- Turns one wheel of a soccer robot and carries it. 160 a year, indoors.
- Datum: where the axle's line crosses the upright drive shaft; distances outward.
- Bearings: 8 × 16 × 5 from 5.7 to 10.7; 10 × 22 × 6 from 30.2 to 36.2. Both inner rings turn with this part.
- Bevel gear, bore 10, back face at 23, M3 set screw at 20.2. A loose spacer fills 23 to 30.2.
- Wheel: back face at 47.25, with a recess 57 across and 3 deep. Eight M2 screws arrive from outside on a 53 mm circle.
- A ring of 10 mm bore in the wheel, from 61.75 to 67.75, must be centred; the axle may not pass 67.75.
- Two M4 screws with 9.4 mm heads, opposite each other at radius 14.7, hold the larger bearing's outer ring. They go in after the axle.
- Loads: 0.4 N m; 200 N inward on the wheel at radius 40.

The collision decides the size: 200 N × 40 mm = 8 N m, greatest at the larger bearing. On its 10 mm seat that gives 32 × 8,000 / (π × 10³) = 81 MPa. 7075 carries this easily and is far lighter than steel. The part is turned from bar in one piece with its flange.

The flange fills the wheel's recess and is tapped for the eight screws, so the wheel comes off without disturbing the bearings. Two slots through it, 10.2 mm wide, let the bearing screws and their key past.

Bearing seats are 0.004 mm over size. The length for gear and spacer is 0.02 mm under, so the larger bearing slides along it and is pressed only over its own seat. A 12 mm neck gives that bearing a shoulder. A flat 0.3 mm deep takes the gear's set screw.

The nose ends at 65.75 mm, inside the ring and 2 mm short of the wheel's face. It has a 3 mm hexagon socket.

The part in CadQuery (millimetres):

```python
"""Wheel axle. It turns in two bearings and drives the wheel by its flange; its nose centres the ring in the wheel."""

import math
import cadquery as cq

LEAD = 0.4  # lead-in chamfer of seats and shaft ends
BEARINGS = {  # bore, outside, width, inner ring
    6900: (10, 22, 6, 13.8), 688: (8, 16, 5, 10.6), 686: (6, 13, 5, 8.2), 695: (5, 13, 4, 7.6), 684: (4, 9, 4, 5.6)}
AXLE_D, _, AXLE_BEARING_W, _ = BEARINGS[6900]
TAIL_D, _, TAIL_BEARING_W, _ = BEARINGS[688]
K5, SLIP = 0.004, 0.02  # the two bearings are tight on their seats; the gear and the wheel's ring slide on
WHEEL_OUT = 19
ROLLERS = 8
SPOKE_ANGLE = 180 / ROLLERS
HUB_T = 20.5
FLANGE_SCREW_R = 26.5
FLANGE_D, FLANGE_T = 57, 3
FLANGE_WINDOW, FLANGE_WINDOW_ANGLE = (15.5, 10.2), 110  # the bearing's screws go in through these
CARRIER_FACE = 38.5
HUB_BACK = CARRIER_FACE + WHEEL_OUT - HUB_T / 2
HANGER_IN = 5.4
HANGER_OUT = 11
BEARING_SCREW_R = 14.7
BEARING_SCREW_SINK = 2.3
SEAT_DEPTH = BEARING_SCREW_SINK + AXLE_BEARING_W
SEAT_FLOOR = CARRIER_FACE - SEAT_DEPTH
MITRE_SCREW = 20.2
FLAT_DEPTH, FLAT_L = 0.3, 5  # under each set screw
AXLE_NECK, COLLAR_D, COLLAR_L = 12, 14.5, 2.25
TAIL_END = (HANGER_IN + HANGER_OUT - TAIL_BEARING_W) / 2
NOSE_RECESS, NOSE_KEY, NOSE_KEY_DEPTH = 2, 3, 3
NOSE_END = HUB_BACK + HUB_T - NOSE_RECESS


def half_section(*points):
    """A turned outline through (radius, z) points."""
    return cq.Workplane("XZ").polyline(points).close()


def set_screw_flat(d, z, depth=FLAT_DEPTH, length=FLAT_L):
    """A flat on the +x side of a shaft."""
    return cq.Workplane("XY").box(d, d, length, centered=(False, True, True)).translate((d / 2 - depth, 0, z))


step, shoulder, collar, face = TAIL_END + TAIL_BEARING_W, SEAT_FLOOR + AXLE_BEARING_W, HUB_BACK - COLLAR_L, HUB_BACK + FLANGE_T
rim, tail_r, slip_r, bearing_r = FLANGE_D / 2 - 0.03, (TAIL_D + K5) / 2, (AXLE_D - SLIP) / 2, (AXLE_D + K5) / 2

axle = half_section(
    (0, TAIL_END), (tail_r - LEAD, TAIL_END), (tail_r, TAIL_END + LEAD), (tail_r, step), (slip_r - LEAD, step), (slip_r, step + LEAD),
    (slip_r, SEAT_FLOOR - 1), (bearing_r, SEAT_FLOOR), (bearing_r, shoulder),
    (AXLE_NECK / 2, shoulder), (AXLE_NECK / 2, collar), (COLLAR_D / 2, collar), (COLLAR_D / 2, HUB_BACK), (rim, HUB_BACK),
    (rim, face - LEAD), (rim - LEAD, face), (slip_r, face), (slip_r, NOSE_END - LEAD), (slip_r - LEAD, NOSE_END), (0, NOSE_END),
).revolve(360, (0, 0), (0, 1))

flange_screws = (
    cq.Workplane("XY").workplane(offset=face)
    .polarArray(FLANGE_SCREW_R, SPOKE_ANGLE / 2, 360, ROLLERS)
    .circle(1)
    .extrude(-FLANGE_T)
)
flange_windows = (
    cq.Workplane("XY").workplane(offset=HUB_BACK)
    .polarArray(BEARING_SCREW_R, FLANGE_WINDOW_ANGLE, 360, 2)
    .slot2D(*FLANGE_WINDOW, 90)
    .extrude(FLANGE_T)
)
hexagon_socket = (
    cq.Workplane("XY").workplane(offset=NOSE_END)
    .polygon(6, NOSE_KEY / math.cos(math.radians(30)))
    .extrude(-NOSE_KEY_DEPTH)
)
chip_room = (  # room for the broach's chips
    cq.Workplane("XY").workplane(offset=NOSE_END - NOSE_KEY_DEPTH)
    .circle(NOSE_KEY / 2)
    .extrude(-1)
)

result = (
    axle.cut(flange_screws)
    .cut(flange_windows)
    .cut(hexagon_socket)
    .cut(chip_room)
    .cut(set_screw_flat(AXLE_D, MITRE_SCREW))
)
```
